- Holds the fixed half of an upright steel flexure pivot to a wall. It must let the pivot turn to its zero during assembly, then grip it.
- Datum, mm: pivot axis z, y back toward the wall; z 0 at the height of the wall's screws.
- Pivot: 7.94 in diameter; the half to grip runs from z −4.15 to its end at z 1.9. Its core needs a 7 mm opening beyond the end.
- A moving sleeve ends at z −2.8, and 0.3 must stay free above it.
- Wall: at y 12.7; M2.5 threads at x ±11.3; a 2.5 mm dowel at x 0 stands 3 proud.
- Cavity roof: z 4.6. Coil blocks stand beyond x ±15. A moving weight, x ±3.4, begins at y −6.4.
- Keys reach it only from the front.
- Launch: 13 N, any direction. No gimbal resonance below 700 Hz, except turning. 4 K.
- 4 a year.

A split clamp lets the pivot relax to zero and then holds it without glue, so it can be trimmed again later. Aluminium 6061-T6 is milled to a ring, stem and foot in one outline, 6.6 mm high, which fills most of the room under the roof.

The bore is 8 mm, so the open clamp leaves the pivot 0.06 mm. To close that, the 0.8 mm slit shuts by π × 0.06 = 0.19 mm. An M2.5 screw does it from the front, the only side a key can reach. A lip with a 7 mm opening stands 0.1 mm beyond the pivot's end and limits its travel.

Fore-and-aft stiffness sets the back: a stem 9.6 mm wide on a foot 27.8 mm wide and 3.5 mm thick, blended with 1.6 mm radii. Two M2.5 screws hold the foot, and the dowel in the middle places it.

The model, in build123d:

```python
"""Pivot mount. Split clamp for a jiggle pivot's fixed half, centred on the pivot, with a lip over its end. Its screw faces the open front"""

from build123d import *

THREAD = {2: (0.4, 1.6, 2.2), 2.18: (0.454, 1.8, 2.4), 2.5: (0.45, 2.05, 2.7), 3: (0.5, 2.5, 3.2), 4: (0.7, 3.3, 4.5)}
LEAD_IN = 0.3
BULKHEAD = (25.5, 31)
AXIS_Y = 12.8
PIVOT_L = 12.7
CORE_RELIEF = (7, 0.4)  # under a pivot's end, so that only its sleeve seats and the other half's core runs free
END_PLAY = 0.1  # between a pivot's outer end and the lip behind it; the pivot's length holds +-0.08
LAUNCH_GAP = 0.3
JIGGLE_PIVOT_Z = 19.3
SKIRT_Z = 27.3
MOUNT_Z, MOUNT_R, MOUNT_LUG, MOUNT_SLIT = (SKIRT_Z + LAUNCH_GAP, 34.2), 6, (8.6, 5.2), 0.8
MOUNT_STEM, MOUNT_FOOT, MOUNT_FOOT_T, MOUNT_SCREW_X, MOUNT_CLAMP_X, MOUNT_MID = 4.8, 13.9, 3.5, 11.3, 6.3, 30.1
MOUNT_BORE = 8  # H7: the pivot turns freely in the open clamp, whose screw takes up the 0.06 by closing the slit 0.2
MOUNT_LIP = JIGGLE_PIVOT_Z + PIVOT_L + END_PLAY
WALL_Y = BULKHEAD[0] - AXIS_Y
UP = (Align.CENTER, Align.CENTER, Align.MIN)


def span(a, b, r=0.0, mode=Mode.ADD):
    """A rectangle over the ranges a and b, with corners of radius r."""
    with Locations((sum(a) / 2, sum(b) / 2)):
        size = abs(a[1] - a[0]), abs(b[1] - b[0])
        return RectangleRounded(*size, r, mode=mode) if r else Rectangle(*size, mode=mode)


def bore(mouths, into, d, depth, lead_in=0.0):
    """Flat-ended holes from these points along the direction into."""
    with Locations(*[Plane(origin=m, z_dir=into) for m in mouths]):
        Cylinder(d / 2, depth, align=UP, mode=Mode.SUBTRACT)
        if lead_in:
            Cone(d / 2 + lead_in, d / 2, lead_in, align=UP, mode=Mode.SUBTRACT)


MOUNT_SCREWS = [(-MOUNT_SCREW_X, MOUNT_MID), (MOUNT_SCREW_X, MOUNT_MID)]
MOUNT_DOWEL_D = 2.5
MOUNT_DOWEL_DEPTH = 3
FIT = 0.02

low, lug_x, lug_y = MOUNT_Z[0] - MOUNT_MID, *MOUNT_LUG
with BuildPart() as mount:
    with BuildSketch(Plane.XY.offset(low)) as outline:
        Circle(MOUNT_R)
        span((-MOUNT_STEM, MOUNT_STEM), (0, WALL_Y))
        span((0, lug_x), (-MOUNT_R, lug_y))
        span((-MOUNT_FOOT, MOUNT_FOOT), (WALL_Y - MOUNT_FOOT_T, WALL_Y))
        fillet([v for v in outline.vertices() if abs(abs(v.X) - MOUNT_STEM) < 0.01 and v.Y > lug_y - 0.01], 1.6)
        span((0, lug_x), (-MOUNT_SLIT / 2, MOUNT_SLIT / 2), mode=Mode.SUBTRACT)
        Circle(CORE_RELIEF[0] / 2, mode=Mode.SUBTRACT)
    extrude(amount=MOUNT_Z[1] - MOUNT_Z[0])
    bore([(0, 0, low)], (0, 0, 1), MOUNT_BORE, MOUNT_LIP - MOUNT_Z[0], LEAD_IN)
    bore([(MOUNT_CLAMP_X, -MOUNT_R, 0)], (0, 1, 0), THREAD[2.5][2], MOUNT_R)
    bore([(MOUNT_CLAMP_X, 0, 0)], (0, 1, 0), 2.5, lug_y + 2)
    bore([(x, WALL_Y, 0) for x, _ in MOUNT_SCREWS], (0, -1, 0), THREAD[2.5][2], MOUNT_FOOT_T)
    bore([(0, WALL_Y, 0)], (0, -1, 0), MOUNT_DOWEL_D + FIT, MOUNT_DOWEL_DEPTH + 1, LEAD_IN)
    bore([(0, WALL_Y, 0)], (0, -1, 0), MOUNT_DOWEL_D - 0.15, MOUNT_DOWEL_DEPTH + 1.6)

result = mount.part
```
